Between the two fork shanks of a pallet truck's carriage, the main crossbar lies open. Bulging cartons and loose wrap can catch on its edges. A smooth guard is needed there.

- Crossbar: flat steel, front face taken as 0, 115 high, suitable for welding.
- Fork shanks: inner faces 356 apart, front faces 44 ahead of the crossbar. The forks lift off upward and must not rub on the guard.
- The pallet rests on the shanks, so the guard must stay well behind their front faces.
- A carton may press on it with 500 N over a hand's breadth.
- Indoor use, frequent scuffing, 120 a year.

A shallow channel, open toward the crossbar, covers the bar's face with two bends and no separate brackets. I laser-cut it from 3 mm S235 and bend it to 107 high and 26 deep. It stands 4 mm inside the bar's edges at top and bottom. That ledge is for the welds: a 3 mm fillet needs about 4 mm, and a channel 113 high would leave it only 1 mm.

At 26 deep its face lies 18 behind the shanks' front, so a pallet never touches it. The length is 352, 2 mm short of each shank, and the forks lift past freely.

For 500 N on a strip 100 wide, held at both bends, 101 apart inside, I get 500 x 101 / 8 = 6.3 N m, or 42 MPa, so 3 mm is ample. The outer bend radius of 6 gives wrap and cartons no edge to hook on. It is coated together with the carriage.

The part in build123d (millimetres):

```python
"""Bumper. The channel between the fork shanks.
The crossbar's front face, the brief's 0, lies at y = -48 here; the front is toward -y, and z is up from the floor."""

import math
from build123d import *

BAR_Y = -48
MAIN_BAR_Z = (243, 358)
FORK_X, FORK_W = 228, 100  # outside spread 556, for the EUR 3 pallet (1,000 x 1,200, ISO 6780) taken from its long side: the blades pass all three rows of its blocks
FORK_FACE = -92


def course(corners, closed=True):
    """Lines and arcs through corners (u, v) or (u, v, radius)."""
    points, count, stations = [Vector(c[0], c[1]) for c in corners], len(corners), []
    for k, (p, c) in enumerate(zip(points, corners)):
        if len(c) < 3 or not c[2]:
            stations.append((p,))
            continue
        a, b = (points[k - 1] - p).normalized(), (points[(k + 1) % count] - p).normalized()
        half = math.acos(a.dot(b)) / 2
        leg = c[2] / math.tan(half)
        stations.append((p + a * leg, p + (a + b).normalized() * (c[2] / math.sin(half) - c[2]), p + b * leg))
    edges = []
    for here, following in zip(stations, stations[1:] + stations[:closed]):
        if len(here) == 3:
            edges.append(Edge.make_three_point_arc(*here))
        if (following[0] - here[-1]).length > 1e-6:
            edges.append(Edge.make_line(here[-1], following[0]))
    return edges


def profile(corners, plane=Plane.XY):
    """The face inside the corners, looking along the plane's normal."""
    face = Face(Wire(course(corners)))
    return plane * (face if face.normal_at().Z > 0 else -face)


def beside(line, gap):
    """The same open line, gap to its left."""
    points, out = [Vector(c[0], c[1]) for c in line], []
    ways = [(b - a).normalized() for a, b in zip(points, points[1:])]
    for c, p, a, b in zip(line, points, ways[:1] + ways, ways + ways[-1:]):
        q = p + Vector(-a.Y - b.Y, a.X + b.X) * (gap / (1 + a.dot(b)))
        out.append((q.X, q.Y, c[2] - math.copysign(1, a.cross(b).Z) * gap) if len(c) > 2 else (q.X, q.Y))
    return out


def strap(line, thickness, plane=Plane.XY):
    """The section of a bent sheet that lies to the left of the line."""
    return profile([*line, *reversed(beside(line, thickness))], plane)


BUMPER_Y, BUMPER_T, BUMPER_R = FORK_FACE + 18, 3, 6
BUMPER_LEDGE = 4  # room on the bar's face for a 3 mm fillet, at top and bottom
BUMPER_LINE = [(BAR_Y, MAIN_BAR_Z[1] - BUMPER_LEDGE), (BUMPER_Y, MAIN_BAR_Z[1] - BUMPER_LEDGE, BUMPER_R), (BUMPER_Y, MAIN_BAR_Z[0] + BUMPER_LEDGE, BUMPER_R), (BAR_Y, MAIN_BAR_Z[0] + BUMPER_LEDGE)]

with BuildPart() as bumper:
    extrude(strap(BUMPER_LINE, BUMPER_T, Plane.YZ), amount=FORK_X - FORK_W / 2 - 2, both=True)

result = bumper.part
```
